- Job: the foot of a tilting welding positioner. It joins two upright side plates and bolts the machine to a bench.
- Datum: bench surface z = 0, front edge y = 0, middle x = 0.
- Side plates: 10 mm thick, centred on x = ±93, feet from y = 8 to 166. Each foot has M5 threads, 12 deep, at y = 20, 65, 110 and 155, and seats for 4 mm dowels, 9 deep, at y = 42 and 132.
- Bench: M6 bolts in two rows 100 mm apart. Other benches differ by some millimetres, and the back pair of bolts may already be in place.
- Room: 220 x 200 mm of bench. Between the plates, the tilting head sweeps down to z = 15 in places, and to z = 22 over the bolts.
- Load: up to 145 N m about the x direction, through the right plate.
- Spatter and grinding dust; 300 a year.

The plates need a flat, stiff foot that stays under the sweep at 15 mm. I mill it from 6061 plate, 12 mm thick, and anodise it black. That leaves 3 mm under the head.

The outline is 197 x 172 mm, just past the outer faces of the side plates at x = ±98. Eight M5 screws come up from below. Their counterbores are 9 mm wide and 6 deep, so the 5 mm heads stay clear of the bench and 6 mm of plate remains under them. With 145 N m over the 135 mm between the end screws, the pull is about 1.1 kN, which an M5 takes. Four dowel holes, 3.98 mm, grip the pins that place the side plates.

Each bench bolt gets a T-shaped slot, 7 mm wide and open to the front or back edge, so the base slides under a pair of bolts that already stands; the other pair goes in afterwards. It slides straight on if the pair stands 99 to 101 mm apart, as the slot leaves a 6 mm bolt 0.5 mm to either side. At any other spacing, take one of the two bolts out first and put it back once the base is in place. The 34 mm cross arm lets a bolt sit 13.5 mm to either side of its row.

The model, in CadQuery:

```python
"""Base."""

import cadquery as cq

EDGE = 0.5  # chamfer along the top edges
CLEAR = {4: 4.5, 5: 5.5, 6: 6.6, 8: 9}  # clearance holes
BASE_W, BASE_D, BASE_T, BASE_CORNER = 197, 172, 12, 2
SLOT_X, SLOT_W, SLOT_DEEP, SLOT_CROSS = 50, 7, 33, 34  # T-slots for M6 bench bolts
PLATE_T = 10  # side plates, and the two cheeks that flank the tilting head
FOOT_SCREWS, FOOT_DOWELS = (20, 65, 110, 155), (42, 132)  # along the foot of a side plate
FOOT_SINK = 6
FOOT_SINK_D = 9
DOWEL_D = 4
DOWEL_TIGHT = 0.02
BOX_LEFT = -60
BOX_RIGHT = 95
HEAD_PLAY = 1  # between the tilting head and the left side plate; the head is clamped against the right one
SIDE_X = (BOX_RIGHT - BOX_LEFT + HEAD_PLAY + 3 * PLATE_T) / 2  # middle of each side plate
FOOT_SCREW_AT = [(side * SIDE_X, y) for side in (-1, 1) for y in FOOT_SCREWS]
FOOT_DOWEL_AT = [(side * SIDE_X, y) for side in (-1, 1) for y in FOOT_DOWELS]


base = (
    cq.Workplane("XY")
    .box(BASE_W, BASE_D, BASE_T, centered=(True, False, False))
    .edges("|Z")
    .fillet(BASE_CORNER)
)

slots = (
    cq.Workplane("XY", origin=(0, BASE_D / 2, 0))
    .rarray(2 * SLOT_X, BASE_D, 2, 2)
    .rect(SLOT_W, 2 * SLOT_DEEP)
    .extrude(BASE_T)
)
cross_slots = (
    cq.Workplane("XY", origin=(0, BASE_D / 2, 0))
    .rarray(2 * SLOT_X, BASE_D - 2 * SLOT_DEEP, 2, 2)
    .slot2D(SLOT_CROSS, SLOT_W)
    .extrude(BASE_T)
)
base = base.cut(slots).cut(cross_slots).faces(">Z").edges().chamfer(EDGE)

# screws are sunk from below
base = (
    base.copyWorkplane(cq.Workplane("XY"))
    .pushPoints(FOOT_SCREW_AT)
    .circle(CLEAR[5] / 2)
    .cutBlind(BASE_T)
    .pushPoints(FOOT_SCREW_AT)
    .circle(FOOT_SINK_D / 2)
    .cutBlind(FOOT_SINK)
    .pushPoints(FOOT_DOWEL_AT)
    .circle((DOWEL_D - DOWEL_TIGHT) / 2)
    .cutBlind(BASE_T)
)

result = base
```
